In a small robot's upper arm, a worm wheel bends the elbow through a crank and a flat link. Design the crank, one shape for both arms; 40 a year.

It turns on a fixed 0.97 mm pin between two walls 7.1 mm apart. Datum: the inner wall's face, on the pin's axis.

- Wheel: bore 2.53 mm, from 2.9 to 4.9 mm. It must drive by friction and slip at 20 mN·m.
- A disc spring, 2.6 mm bore and 0.3 mm high when fitted, presses the wheel inward with 45 N. Behind it is a thin M2.5 nut.
- Link: its pin has a 0.97 mm stem, 2.8 mm from the axis. The link lies from 0.98 to 1.48 mm and pulls with up to 9 N.
- Magnet: 1.0 × 1.5 mm rod, parallel to the axis at 2.8 mm, 105° from the link's pin, clockwise on one arm and anticlockwise on the other.

Around the axis a radius of 4.0 mm is free near the inner wall.

All its main faces are round and on one axis, so the crank is turned from brass bar, threaded and bored in one chucking. Brass also runs well on the greased steel pin. It is blackened at the end.

It is 6.8 mm long, which leaves 0.15 mm at each wall. First comes a disc, 7.4 mm across and 0.8 mm thick, for the link's pin and the magnet. Next is a 3.1 mm hub that leaves room for the link and ends in a shoulder at 2.9 mm. The wheel sits on the 2.5 mm stem behind it, clamped between shoulder and spring. The last 2.2 mm are threaded, and the nut sets the slip.

The 1.0 mm bore leaves about 2.2 mm² under the thread, so 45 N pulls it with some 20 MPa.

The disc's holes are drilled in a jig. There are two magnet seats, 105° to either side of the link's pin, so one crank fits both arms.

The model, in build123d:

```python
"""Crank. z runs along its axis from the inner wall to the outer; the inner wall's face, the brief's datum, is at z = 2.7."""

import math
from build123d import *

ADD, CUT = Mode.ADD, Mode.SUBTRACT
PIN = 1.0
GLUE_GAP = 0.05
MAGNET_D = 1.0
ELBOW_WHEEL_WIDE = 2.0
ARM_MOTOR = (6.6, 2.5)
CRANK_R = 2.8
CRANK_MAGNET_ANGLE = 105
CRANK_X, CRANK_D, CRANK_HUB_D, CRANK_THREAD = (2.85, 3.65, 9.65), 7.4, 3.1, (2.5, 0.45, 2.2)  # both faces of the disc, and the threaded end
PLANES = {"x": Plane.YZ, "y": Plane.XZ, "z": Plane.XY}
WAYS = {"x": Vector(1, 0, 0), "y": Vector(0, 1, 0), "z": Vector(0, 0, 1)}


def polar(r, angle, centre=(0, 0)):
    return (centre[0] + r * math.cos(math.radians(angle)), centre[1] + r * math.sin(math.radians(angle)))


def point(axis, at, level):
    return PLANES[axis].from_local_coords((*at, 0)) + WAYS[axis] * level


def rod(axis, at, ends, d, mode=ADD, end_d=None, frame=Location()):
    """A round boss or hole from ends[0] to ends[1], a cone if end_d is given."""
    long, seat = abs(ends[1] - ends[0]), (Align.CENTER, Align.CENTER, Align.MIN)
    with Locations(frame * Plane(point(axis, at, ends[0]), z_dir=WAYS[axis] * (ends[1] - ends[0])).location):
        if end_d is None:
            Cylinder(d / 2, long, align=seat, mode=mode)
        else:
            Cone(d / 2, end_d / 2, long, align=seat, mode=mode)


CRANK_WHEEL_X = (ARM_MOTOR[0] - ELBOW_WHEEL_WIDE / 2, ARM_MOTOR[0] + ELBOW_WHEEL_WIDE / 2)
CRANK_HOLES = [((0, CRANK_R), PIN), *((polar(CRANK_R, 90 + way * CRANK_MAGNET_ANGLE), MAGNET_D + GLUE_GAP) for way in (-1, 1))]  # one magnet seat for either arm

with BuildPart() as crank:
    rod("z", (0, 0), CRANK_X[:2], CRANK_D)
    rod("z", (0, 0), (CRANK_X[1], CRANK_WHEEL_X[0]), CRANK_HUB_D)
    rod("z", (0, 0), (CRANK_WHEEL_X[0], CRANK_X[2]), CRANK_THREAD[0])
    chamfer(crank.edges().group_by(Axis.Z)[-1], 0.25)
    rod("z", (0, 0), CRANK_X[::2], PIN, CUT)
    for place, d in CRANK_HOLES:
        rod("z", place, CRANK_X[:2], d, CUT)

result = crank.part
```
